- Turns a thruster outside a diving hull from a servo inside.
- Datum: distance from the hull's axis, along the shaft.
- Coupling hub: 8 mm bore from 113.7 to 120.7; an M4 set screw at 117.2.
- Two bronze feedthroughs: 8 mm bores between 120.9 and 173.5; O-rings centred at 123.9 and 162.5, in 2 mm grooves. The outer nose is 11 mm across and takes the inward push.
- Thruster clamp: flat face at 212.5 with an 8 mm hole 9 mm deep; a 3 mm cross pin at 216.5, parallel to the set screw.
- Shaft screw: an M4 × 10 cap screw, threaded through the shaft at 191, square to the cross pin; its head, 7 mm across, seats 5 mm from the shaft's axis.
- Torque: 1.2 N m at peak, both ways.
- Side load: up to 100 N at 282, from a hand on the guard ring.
- Fresh water, 10 m deep.
- Three a year.

The side load sets the material. At the outer nose the 7.95 mm journal sees 100 × 108.5 / 49 = 220 MPa, more than annealed 316 bears, so the shaft is turned from cold-drawn 316 bar. The journal is ground where the seals run.

Outside the hull the shaft is 12 mm thick. That makes a shoulder 0.2 mm off the nose, which stops it moving inward. An 8.03 mm spigot, 8.5 mm long, presses into the clamp, and a 3 mm cross hole takes the pin that carries the torque. That hole weakens the spigot, so its strength is to be tested.

At the inner end a flat 3.4 mm from the axis gives the set screw a positive grip. It runs out in a 30° ramp that ends 1.4 mm before the first seal's groove, and the end is tapered over 1 mm, so the O-rings are not cut when the shaft is pushed in.

The model, in CadQuery:

```python
"""Swivel shaft. Its z runs outward from its inner end, which lies 114 from the hull's axis; the set screw's flat faces -x."""

from math import radians, tan
import cadquery as cq

THRUSTER_R = 244
LEAD_IN = 0.5
EDGE_BREAK = 0.3
OUTER_FLAT = 159.5
CLAMP_FLAT = 31.5
PIN_D = 3
PIN_X = 27.5
SPIGOT_D, SPIGOT_L, SPIGOT_GRIP = 8, 8.5, 0.03
SHAFT_D, SHAFT_END_PLAY = 12, 0.2  # at its shoulder, and at the hub, which is its collar
SHAFT_SCREW_X, SHAFT_SCREW_SEAT, SHAFT_SCREW_FLAT = 191, 5, 8
JOURNAL_D, JOURNAL_PLAY, SHAFT_END_X = 8, 0.05, 114  # cold-drawn bar; it bears a hand on the ring
SHAFT_FLAT_L, SHAFT_FLAT, SHAFT_RAMP, SHAFT_LEAD = 6.5, 3.4, 30, 1  # the flat runs out in a ramp, which spares the seals
OUTER_L = 14


def section(*points):
    """Half section of a round piece, in radius and height."""
    return cq.Workplane("XZ").polyline(points).close()


SHAFT_SHOULDER = OUTER_FLAT + OUTER_L + SHAFT_END_PLAY - SHAFT_END_X
SHAFT_SEAT = THRUSTER_R - CLAMP_FLAT - SHAFT_END_X
SHAFT_PIN = THRUSTER_R - PIN_X - SHAFT_END_X
SHAFT_L = SHAFT_SEAT + SPIGOT_L
SHAFT_SCREW = (0, -SHAFT_SCREW_SEAT, SHAFT_SCREW_X - SHAFT_END_X)

journal, spigot = (JOURNAL_D - JOURNAL_PLAY) / 2, (SPIGOT_D + SPIGOT_GRIP) / 2
shaft = section(
    (0, 0), (journal - LEAD_IN, 0), (journal, SHAFT_LEAD), (journal, SHAFT_SHOULDER),
    (SHAFT_D / 2 - LEAD_IN, SHAFT_SHOULDER), (SHAFT_D / 2, SHAFT_SHOULDER + LEAD_IN),
    (SHAFT_D / 2, SHAFT_SEAT), (spigot, SHAFT_SEAT), (spigot, SHAFT_L - 1),
    (spigot - EDGE_BREAK, SHAFT_L), (0, SHAFT_L),
).revolve(360, (0, 0, 0), (0, 1, 0))

ramp = (JOURNAL_D / 2 - SHAFT_FLAT) / tan(radians(SHAFT_RAMP))
flat = section(
    (-SHAFT_FLAT, 0), (-SHAFT_FLAT, SHAFT_FLAT_L),
    (-JOURNAL_D / 2, SHAFT_FLAT_L + ramp), (-JOURNAL_D / 2, 0),
).extrude(JOURNAL_D, both=True)

pin_hole = cq.Workplane("YZ", origin=(0, 0, SHAFT_PIN)).circle(PIN_D / 2).extrude(SHAFT_D, both=True)

screw = cq.Workplane("XZ", origin=SHAFT_SCREW)
screw_flat = screw.rect(SHAFT_D, SHAFT_SCREW_FLAT).extrude(SHAFT_D)
screw_hole = screw.circle(4 / 2).extrude(2 * SHAFT_D, both=True)

result = shaft.cut(flat).cut(pin_hole).cut(screw_flat).cut(screw_hole)
```
